A tilting link is clamped to the flat ear of a post. The link's two screws stand either side of the tilt axis, so they need something to pull on that turns with them. Design that piece. Datum: the face where link and ear meet.
- The ear is aluminium, 12.5 mm thick, with an 18 mm bore. Its far side is counterbored 22 mm wide and 3 mm deep, and the rim of the bore there is chamfered by 0.5 mm.
- The link has a recess 18 mm wide and 2.5 mm deep, facing the ear.
- Two M5 screws, 10.5 mm apart across the axis, come through the link and reach 11.5 mm past the datum. Each pulls with 3 kN.
- The joint must hold 7.2 N m, and turn freely when the screws are slackened.
- Nothing may stand out of the ear.
- 1,500 a year.

The squeeze must pass through the ear and nowhere else. The plug is a headed pin: the head pulls on the counterbore's floor while the shank reaches 2 mm into the link's recess. That centres the link and leaves 0.5 mm to the recess floor, so the plug can't bottom before the ear is gripped.

Friction then acts at the link's face and under the head: 6,000 N × 0.1 × (10.8 + 10.1) mm = 12.5 N m, against 7.2 needed. The head is 21.6 mm wide and presses the aluminium with about 6,000 / 83 = 72 MPa.

The shank is 17.9 mm, to turn in the 18 mm bore. Two through holes are tapped M5, with only 1.2 mm of metal outside each thread, which is why the plug is steel. It is turned from free-cutting bar, drilled, tapped and blackened.

CAD program (CadQuery, mm):

```python
"""Tilt plug. Turns with the link; its two screws squeeze the ear between its head and the link"""

import cadquery as cq

SLIP = 0.1  # off a shaft whose seat has no slit
LEAD = 0.5  # lead-in chamfers
BAR = 25
SCREW = 5
PLUG_D = 18
PLUG_HEAD_D = 22
PLUG_HEAD_H = 3
PLUG_PILOT = 2
PLUG_SCREWS = 10.5


def plug_outline():
    """The tilt plug from its small end up, as (radius, z); z = 0 is under the head."""
    shank, head, length = (PLUG_D - SLIP) / 2, PLUG_HEAD_D / 2 - 0.2, BAR / 2 - PLUG_HEAD_H + PLUG_PILOT
    return [(shank - LEAD, -length), (shank, LEAD - length), (shank, 0), (head, 0), (head, PLUG_HEAD_H - LEAD), (head - LEAD, PLUG_HEAD_H)]


outline = plug_outline()
plug = (
    cq.Workplane("XZ")
    .polyline([(0, outline[0][1]), *outline, (0, PLUG_HEAD_H)])
    .close()
    .revolve(360, (0, 0), (0, 1))
    .faces(">Z")
    .workplane(origin=(0, 0, 0))
    .rarray(PLUG_SCREWS, 1, 2, 1)
    .hole(SCREW)
)

result = plug
```
